A motor's rear ball bearing has to be fixed endways in its aluminium bracket, against 74 N of thrust. Design what holds it.

Datum is the exposed face of the outer ring, 28 mm outside, which stands 0.3 mm proud of the bracket. The inner ring, 17.1 mm outside, turns at up to 4500 rpm and must stay free. The bracket has two M3 threads opposite each other at radius 18.5 mm, inside a round wall of 49 mm bore.

Potted windings lie 3.7 mm from the datum. From 23° to 132° round from one of the threads, and outside a radius of 16.4 mm, they come as close as 2 mm. Nothing may touch them, screw heads included. Expect 105 °C and some grease. Quantity: 20,000 a year.

A flat plate does the job, so it is blanked from 3 mm DC01, countersunk and zinc-plated. The thickness leaves 0.7 mm to the windings and lets M3 countersunk heads lie flush.

The 23 mm hole clears the turning ring by about 3 mm a side and lets the plate overlap the outer ring by 2.5 mm. The body is 32 mm across, inside the radius where the windings come closest. Only two ears, each 36° wide, reach out to the screws. Their tips span 48.8 mm and centre the plate in the 49 mm wall.

The ring stands proud, so the plate bears on it and not on the bracket. The plate is weakest beside the hole, where two strips 4.5 mm wide carry all the bending. At 0.4 N·m each screw would pull about 670 N, 4.5 mm outside the ring's edge, and bend those strips to roughly 220 MPa; DC01 may yield from 140 MPa. So the screws must be tightened to 0.2 N·m only. Each then pulls about 330 N, the two together nine times the thrust, and the strips see roughly 110 MPa, which this steel bears.

The model, in build123d:

```python
"""Bearing retainer. It clamps the rear bearing's outer ring in the bracket; z = 0 lies on the ring."""

from math import cos, radians, sin
from build123d import *

M3_CLEAR = 3.4
RETAINER_T, RETAINER_OD, RETAINER_ID, RETAINER_EAR_ANGLE, RETAINER_PLAY = 3, 32, 23, 36, 0.2  # its ears pilot in the bracket's spigot
RETAINER_SCREW_R = 18.5
M3_COUNTERSINK = 6.72
BRACKET_RIM_ID = 49


def polar(r, angle):
    return r * cos(radians(angle)), r * sin(radians(angle))


def outline(corners, plane=Plane.XY):
    """A polygon; a corner's third number is its radius."""
    with BuildSketch(plane) as sketch:
        with BuildLine():
            Polyline(*[c[:2] for c in corners], close=True)
        make_face()
        for x, y, radius in (c for c in corners if len(c) == 3):
            fillet(sketch.vertices().sort_by_distance((x, y, 0))[0], radius)
    return sketch.sketch


def sector(r, start, end):
    """Corners of a wedge that covers a circle of radius r between two angles."""
    return [(0, 0), *[polar(2 * r, a) for a in (start, (start + end) / 2, end)]]


def retainer_face():
    tip = (BRACKET_RIM_ID - RETAINER_PLAY) / 2
    with BuildSketch() as face:
        with PolarLocations(0, 2):
            add(outline(sector(tip, -RETAINER_EAR_ANGLE / 2, RETAINER_EAR_ANGLE / 2)))
        Circle(RETAINER_OD / 2)
        Circle(tip, mode=Mode.INTERSECT)
        fillet([v for v in vertices() if abs(v.Y) > 1], RETAINER_T / 2)
    return face.sketch


with BuildPart() as retainer:
    extrude(retainer_face(), RETAINER_T)
    Hole(RETAINER_ID / 2)
    with Locations((0, 0, RETAINER_T)), GridLocations(2 * RETAINER_SCREW_R, 0, 2, 1):
        CounterSinkHole(M3_CLEAR / 2, M3_COUNTERSINK / 2, counter_sink_angle=90)

result = retainer.part
```
